- This is the roof of a small quadcopter's body. It covers the electronics and holds the battery hatch shut.
- Datum: body centre; nose at -y, z up; mm.
- It meets the lower shell at z 0 and a trim ring at each x ±15. Shared outline: arc of radius 38.4 crowning at z 17, flat ends at y ±24.7, corners 2.5.
- Tray lugs, top face z 1.2, at (±8.3, -20) and (±13.1, 19); 1.4 screws come up through them by 3.8.
- Round lens bezel, 9.8 across, through the nose at z 0.
- Camera 8 wide, y -21.1 to -17.9, top at z 4, under a pad to be squeezed to 1.7.
- Tail opening for the hatch: from y 22.5, up to z 8.9. The hatch's latch has a 5.6 wide spring leg and a barb on each side out to x ±4.2, tips at y 20.15, z 6.9. It flexes about its bend, at y 16.0, z 4.5, and is freed by pressing down.
- Blades sweep 34 round (±42, ±42), from z 15 up at their tips.
- 100,000 a year.

The shell has to be light, clear the blades and give the latch something firm to pull on. ABS, injection moulded with 1.0 mm walls, does this in one piece. The nose face leans 1° so that it leaves the mould.

It is 29.9 mm wide, which leaves 0.05 mm to each ring so that it drops between them. Four 3 mm bosses take the screws from below, so none shows on the back.

Two ribs at x ±2.5 end at z 5.7 and squeeze the camera's pad.

Two catches hang inside the tail edge, 6.0 mm apart, so the spring leg passes between them with 0.2 mm a side. They reach down to z 6.0 and overlap the barbs by 0.9 mm. Their faces lean 20°, so a pull on the hatch draws the barbs tighter, and ramps lead the barbs in on closing.

The model, in build123d:

```python
"""Upper shell."""

from math import radians, tan
from build123d import *

WALL = 1.0
RIB = 0.95
DRAFT, FINE_DRAFT = 1.0, 0.7  # on walls; on bosses and ribs
PLAY = 0.1
LEAD_IN = 0.3
LONG_SCREW = 5
PILOT_D = 1.1
BOSS_D = 3.0
BAND, NOSE, TAIL, CORNER = 15, 24.7, 22.5, 2.5  # half width; nose face; tail opening; edge of the nose
CROWN, CROWN_R = 17, 38.4  # half height and radius of back and belly
SHELL_X, TAIL_TOP = BAND - PLAY / 2, 8.9  # the shells drop between the rings with play; upper edge of the tail opening
BEZEL_D = 9.8
LATCH_W = 5.6
BARB_W = 8.4
BARB_Y = 20.15
BARB_Z = 6.9
CATCH_Z = 6
BARB_LEAN = 20  # the barbs' faces lean less than square to the line from the bend, so a pull draws them tighter
UPPER_SCREWS, LUG_T = [(s * x, y) for x, y in ((8.3, -20), (13.1, 19)) for s in (-1, 1)], 1.2
CAMERA_W = 8
CAMERA_BACK = -17.9
FOAM_SQUEEZED = 1.7
BASE = (Align.CENTER, Align.CENTER, Align.MIN)


def slope(angle):
    return tan(radians(angle))


def block(xs, ys, zs, mode=Mode.ADD):
    """A box between two values of each coordinate."""
    with Locations([tuple(sum(v) / 2 for v in (xs, ys, zs))]):
        Box(*(abs(b - a) for a, b in (xs, ys, zs)), mode=mode)


def post(places, d, tip, root, mode=Mode.ADD, draft=FINE_DRAFT):
    """Round bosses or cored holes along z, d across at the tip and drafted toward the root."""
    with Locations([Plane((x, y, tip), z_dir=(0, 0, root - tip)) for x, y in places]):
        if draft:
            Cone(d / 2, d / 2 + abs(root - tip) * slope(draft), abs(root - tip), align=BASE, mode=mode)
        else:
            Cylinder(d / 2, abs(root - tip), align=BASE, mode=mode)


def bore(places, d, mouth, floor, lead=LEAD_IN):
    """Straight holes along z with a lead-in at the mouth."""
    post(places, d, floor, mouth, Mode.SUBTRACT, 0)
    post(places, d - 0.02, mouth + (lead if floor > mouth else -lead), mouth, Mode.SUBTRACT, 35)


def rib(xs, ys, tip, root):
    """A drafted rib along z, of that size at its tip."""
    grow = 2 * abs(root - tip) * slope(FINE_DRAFT)
    foot = Face.make_rect(abs(xs[1] - xs[0]) + grow, abs(ys[1] - ys[0]) + grow, Plane((sum(xs) / 2, sum(ys) / 2, root), (1, 0, 0), (0, 0, tip - root)))
    extrude(foot, abs(root - tip), taper=FINE_DRAFT)


def side_view(*points):
    """A polygon in y and z."""
    return Face(Wire.make_polygon([(0, y, z) for y, z in points]))


def across(face, half, mode=Mode.ADD):
    """A side view, extruded to both sides of x = 0."""
    extrude(face.moved(Location((-half, 0, 0))), 2 * half, dir=(1, 0, 0), mode=mode)


def barrel(inset, corner, x=0, lean=0):
    """The body's side outline, inset from its skin: two arcs between a flat nose and tail."""
    end, back = NOSE - inset, CROWN * slope(lean)
    with BuildSketch(Plane.YZ.offset(x)) as outline:
        Polygon((end, 0), (end - back, CROWN + 1), (back - end, CROWN + 1), (-end, 0), (back - end, -CROWN - 1), (end - back, -CROWN - 1), align=None)
        for side in (1, -1):
            with Locations((0, side * (CROWN - CROWN_R))):
                Circle(CROWN_R - inset, mode=Mode.INTERSECT)
        fillet([v for v in outline.vertices() if abs(v.Y) > 1], corner)
    return outline.sketch


def band(inset):
    return barrel(inset, CORNER - inset, lean=DRAFT)


def shell_wall(side):
    """The bare wall of the upper (1) or lower (-1) shell."""
    with BuildPart() as wall:
        across(band(0), SHELL_X)
        chamfer([e for e in wall.edges() if abs(e.center().X) > SHELL_X - 0.01], 0.2)
        across(band(WALL), BAND, Mode.SUBTRACT)
        block((-BAND, BAND), (-NOSE - 1, TAIL), (0, side * (CROWN + 1)), Mode.INTERSECT)
        with Locations(Plane.XZ.offset(NOSE)):
            Cylinder(BEZEL_D / 2 + PLAY, 3 * WALL, mode=Mode.SUBTRACT)
    return wall.part


with BuildPart() as shell:
    post(UPPER_SCREWS, BOSS_D, LUG_T, CROWN)
    # Ribs on the camera's foam pad
    for x in (-2.5, 2.5):
        rib((x - RIB / 2, x + RIB / 2), (-NOSE, CAMERA_BACK), CAMERA_W / 2 + FOAM_SQUEEZED, CROWN)
    across(band(WALL / 2), SHELL_X, Mode.INTERSECT)
    add(shell_wall(1))
    block((-BAND, BAND), (TAIL - 1, NOSE), (0, TAIL_TOP), Mode.SUBTRACT)
    # Two catches for the hatch, with ramps that lead its barbs in; the spring passes between them
    y = BARB_Y + 1.5 * PLAY
    catch = side_view((y - 0.1, CROWN), (y, BARB_Z), (y + (BARB_Z - CATCH_Z) * slope(BARB_LEAN), CATCH_Z), (y + 0.7, CATCH_Z + 0.1), (TAIL - PLAY, BARB_Z + 0.5), (TAIL, CROWN))
    with BuildPart():
        for s in (-1, 1):
            extrude(catch.moved(Location((s * BARB_W / 2, 0, 0))), (BARB_W - LATCH_W) / 2 - 2 * PLAY, dir=(-s, 0, 0))
        across(band(WALL / 2), SHELL_X, Mode.INTERSECT)
    bore(UPPER_SCREWS, PILOT_D, LUG_T, LUG_T + LONG_SCREW)
    post(UPPER_SCREWS, PILOT_D - 0.1, 8.4, LUG_T + LONG_SCREW, Mode.SUBTRACT, 0.55)

result = shell.part
```
